This plate carries a 16 kg gripper head and rests on two ledges that support it beyond y = ±100 mm, between hangers whose inner faces are 290 mm apart. From its centre, a 10 mm pin rises 9 mm at y = −124 and an 8 mm pin at y = +124, M8 holes in the ledges lie at x = ±72, y = ±124, and two 180 mm wide cheeks below have M6 threads at x = ±45, y = ±70; on top sits a 176 × 120 mm control box with M4 screws at x = ±79, y = 0 and 19, hose fittings pointing down between x = −35 and 7, y = −37 and 51, a bundle of valve and switch cables passing down at about (−15, −50), and a barbed 13 mm cable bushing at (32, 48). Two bow handles with M6 threads 158 mm apart lift the head, the plate must fit only one way round, bending reaches 35 N·m, and 50 are made a year.

Everything meets on one flat plate, so I mill it from 6061, 180 × 288 × 10 mm, which leaves 1 mm to each hanger.

The 10 mm pin gets a round hole. The 8 mm pin gets a slot 8.05 mm wide and 10 mm long, lengthwise to the plate, so the pins' spacing need not be exact. The larger pin cannot enter the slot, which prevents reversed fitting.

A 46 × 108 mm window clears the hose fittings and the cable bundle in front of them. Across it and the bushing's hole 119 mm of plate remains, and 35 N·m gives about 18 MPa. The bushing's hole is 15 mm, so its barbs can open under the box.

The handles stand at y = ±103 mm, outside the box and over the ledges' edges. Their screws come from below, and 6 mm counterbores sink the heads so that the plate still lies flat. The cheek screws are sunk from above in the same way.

The model, in build123d:

```python
"""Top plate."""

from build123d import *

RAIL = 30
RAIL_X = 75
FRAME_W = 2 * RAIL_X + RAIL
EDGE = 0.5  # chamfer on milled edges
CLEAR = {3: 3.4, 4: 4.5, 5: 5.5, 6: 6.6, 8: 9, 10: 10.5}
COUNTERBORE = {5: 10, 6: 11, 8: 15}
CHEEK_Y = 70
WINDOW_R = 6.5
CHEEK_SCREW_X = 45
TOP_L = 288
TOP_T = 10
TOP_CORNER = 4
HOSE_WINDOW, HOSE_WINDOW_AT = (46, 108), (-14, -1)
BARB_HOLE = 15
LEAD_HOLE_AT = (32, 48)
HANDLE_X = 79
HANDLE_Y = 103
LEDGE_SCREW_X = 72
PIN_Y = 124
PIN_D = 10
KEY_PIN_SLOT = (10, 8.05)
FLOOR_SCREWS = [(x, y) for x in (-79, 79) for y in (0, 19)]
SIDES = (-1, 1)


def corners(x, y):
    return [(i * x, j * y) for j in SIDES for i in SIDES]


def facing(at, way):
    """A place whose z points along way."""
    return Plane(at, z_dir=way).location


with BuildPart() as plate:
    with BuildSketch() as outline:
        Rectangle(FRAME_W, TOP_L)
        chamfer(outline.vertices(), TOP_CORNER)
        with Locations(HOSE_WINDOW_AT):
            RectangleRounded(*HOSE_WINDOW, WINDOW_R, mode=Mode.SUBTRACT)
        with Locations((0, PIN_Y)):
            SlotOverall(*KEY_PIN_SLOT, rotation=90, mode=Mode.SUBTRACT)
    extrude(amount=TOP_T)
    chamfer(plate.edges().group_by(Axis.Z)[0] + plate.edges().group_by(Axis.Z)[-1], EDGE)
    with Locations(*[(x, y, TOP_T) for x, y in corners(CHEEK_SCREW_X, CHEEK_Y)]):
        CounterBoreHole(CLEAR[6] / 2, COUNTERBORE[6] / 2, 6)
    with Locations(*[facing((x, y, 0), (0, 0, -1)) for x, y in corners(HANDLE_X, HANDLE_Y)]):
        CounterBoreHole(CLEAR[6] / 2, COUNTERBORE[6] / 2, 6)
    for places, d in ((corners(LEDGE_SCREW_X, PIN_Y), CLEAR[8]), ([(0, -PIN_Y)], PIN_D), (FLOOR_SCREWS, 4), ([LEAD_HOLE_AT], BARB_HOLE)):
        with Locations(*places):
            Hole(d / 2)

result = plate.part
```
